- What it is: the back half of a closed right fist on a toy robot, near-black.
- Datum: the forearm's axis and the arm's seam plane; distances run down from the elbow.
- Forearm: its two shells close round the wrist. The opening is 16.5 wide at the seam and reaches 9.1 behind it; the forearm's floor lies 64 to 66 below the elbow, with free room above it.
- Front half of the fist: same palm outline, about 30 wide, from 66.5 to 94. It has one post, 5.4 across and bored 2.15, at 74 down and 6 to the outer side, ending 3 mm before the seam.
- Room: the inner side may reach 18 from the axis before it touches the thigh.
- Load: a 90 N pull on the fist, shared with the front half; falls, with the fist hitting first.
- Quantity: 100,000 a year.

The fist is what a child grabs, so the pull must not hang on a screw. The wrist ends in a flange, 21 mm wide and 2 mm thick, inside the forearm. It overhangs the neck by 2.5 mm on each side. Taking only this half's 8 mm of depth, half of the 90 N gives 45/(2 × 2 × 8) = 1.4 MPa of shear. Bending asks more of it: with each side's 22.5 N right at the flange's edge, the root sees 22.5 × 2.5/(8 × 2²/6) = 10.5 MPa. ABS yields at about 40, so the flange holds.

The forearm also keeps both wrists together, with 0.1 mm of play behind this one, so one screw in the palm is enough. A hollow post here slips over the front half's post and centres it.

I mould it in near-black ABS, hollow with 2 mm walls, because a solid fist would sink and weigh down the arm. Round the fingers the walls are 2.8 mm, so that 1.3 mm is left beside the seam's step. It is 16 mm deep, with a 1.6 mm bevel round the back in place of a sharp edge. Along the fingers the seam lies in a step 1 mm wide and 1.5 mm deep. The inner side stays within 16 mm of the axis.

The part in CadQuery (millimetres):

```python
"""Right fist back."""

import math
import cadquery as cq

WALL, THIN = 2, 1.6  # shells; inner plates and ribs
DRAFT = 1
SKIN_DRAFT = 2
FIT = 0.1
FAR = 70
CLEARANCE = 2.9
BOSS_D, WELL_D, WELL_POST, SOCKET = 5.4, 5.6, 8, 1.2
BACK = cq.Plane(origin=(0, 0, 0), xDir=(-1, 0, 0), normal=(0, 1, 0))  # outlines are (u, v) = (-x, z)


def tan(degrees):
    return math.tan(math.radians(degrees))


def rect(u0, u1, v0, v1):
    return [(u0, v0), (u1, v0), (u1, v1), (u0, v1)]


def outline(points):
    """A sketch of straight lines; corners given as (u, v, r) are rounded."""
    sketch = cq.Sketch().polygon([p[:2] for p in points + points[:1]])
    for u, v, r in [p for p in points if len(p) > 2]:
        sketch = sketch.reset().vertices(cq.selectors.NearestToPointSelector((u, v, 0))).fillet(r)
    return sketch.reset()


def pad(points, height, draft=DRAFT):
    """An outline extruded from the parting plane, narrowing by the draft."""
    return cq.Workplane(BACK).placeSketch(outline(points)).extrude(height, taper=draft)


WRIST = -66
PALM = [(-13, -66.5, 2), (12, -66.5, 2), (15, -71, 3), (15, -87, 3), (8, -94, 3), (-8, -92, 3), (-15, -82, 3), (-15.5, -71, 3)]
FINGERS = [(7, -88, 3), (7, -97, 3), (-8, -99, 3), (-15.8, -89, 3), (-9, -82, 3)]
FIST_H, FIST_BEVEL, FIST_SCREW, WRIST_X, WRIST_Y = 16, 1.6, (6, -74, -3), 8, 9
# two bars that overlap at the bend
KNUCKLES = [
    [(9.5, -93.4, 0.6), (16, -87.4, 0.6), (16, -86.15), (14.79, -86.15), (8.3, -92.2)],
    [(16, -87.1), (16, -84.5, 0.6), (14.2, -84.5), (14.2, -88)],
]


def chamfered(points, height):
    """A block of the fist, with drafted sides and a bevel round the top."""
    return (
        pad(points, height - FIST_BEVEL, SKIN_DRAFT)
        .faces(">Y").wires().toPending()
        .extrude(FIST_BEVEL, taper=38)
    )


def room(points, height, inset):
    """The room inside a block."""
    return (
        cq.Workplane(BACK).workplane(offset=-1)
        .polyline([p[:2] for p in points]).close()
        .offset2D(-inset)
        .extrude(height - inset + 1, taper=SKIN_DRAFT)
    )


def knuckle_groove():
    fingers = (
        cq.Workplane(BACK)
        .polyline([p[:2] for p in FINGERS]).close()
        .offset2D(-1.5)
        .extrude(2, both=True)
    )
    palm = cq.Workplane(BACK).placeSketch(outline(PALM)).extrude(2, both=True)
    return (
        cq.Workplane(BACK)
        .polyline(rect(-25, 7.5, -105, -85)).close()
        .extrude(1)
        .cut(fingers)
        .cut(palm)
    )


def turned(profile):
    """A profile of (radius, level) revolved about the screw's axis."""
    return (
        cq.Workplane("XY", origin=(-FIST_SCREW[0], 0, FIST_SCREW[1]))
        .polyline(profile).close()
        .revolve(360, (0, 0, 0), (0, 1, 0))
    )


seat = FIST_SCREW[2]
tip, top = seat - SOCKET, FIST_H - 1
socket_r = BOSS_D / 2 + FIT

# Hollow post that reaches down to the boss and centres on it
well = turned([
    (0, seat),
    (socket_r, seat),
    (socket_r + SOCKET * tan(5), tip),
    (WELL_POST / 2, tip),
    (WELL_POST / 2 + (top - tip) * tan(DRAFT), top),
    (0, top),
])
well_hole = turned([
    (0, seat),
    (CLEARANCE / 2, seat),
    (CLEARANCE / 2, seat + THIN),
    (WELL_D / 2, seat + THIN),
    (WELL_D / 2 + FAR * tan(DRAFT), seat + THIN + FAR),
    (0, seat + THIN + FAR),
])

fist = (
    chamfered(PALM, FIST_H)
    .union(chamfered(FINGERS, FIST_H - 1))
    .union(pad(rect(-WRIST_X, WRIST_X, WRIST - 6, WRIST + 4.4), WRIST_Y))
    .union(pad(rect(-WRIST_X - 2.5, WRIST_X + 2.5, WRIST + 2.4, WRIST + 4.4), WRIST_Y - 1))  # flange inside the forearm
)
knuckles = [pad(bar, FIST_H - FIST_BEVEL - 0.4) for bar in KNUCKLES]
fist = fist.union(knuckles[0].union(knuckles[1]))

wrist_room = pad(
    rect(-WRIST_X + WALL, WRIST_X - WALL, WRIST - 6 + WALL, WRIST + 4.4 + WALL),
    WRIST_Y - WALL,
)

result = (
    fist
    .cut(room(PALM, FIST_H, WALL))
    .cut(room(FINGERS, FIST_H - 1, 1.4 * WALL))
    .cut(wrist_room)
    .union(well)
    .cut(knuckle_groove())
    .cut(well_hole)
)
```
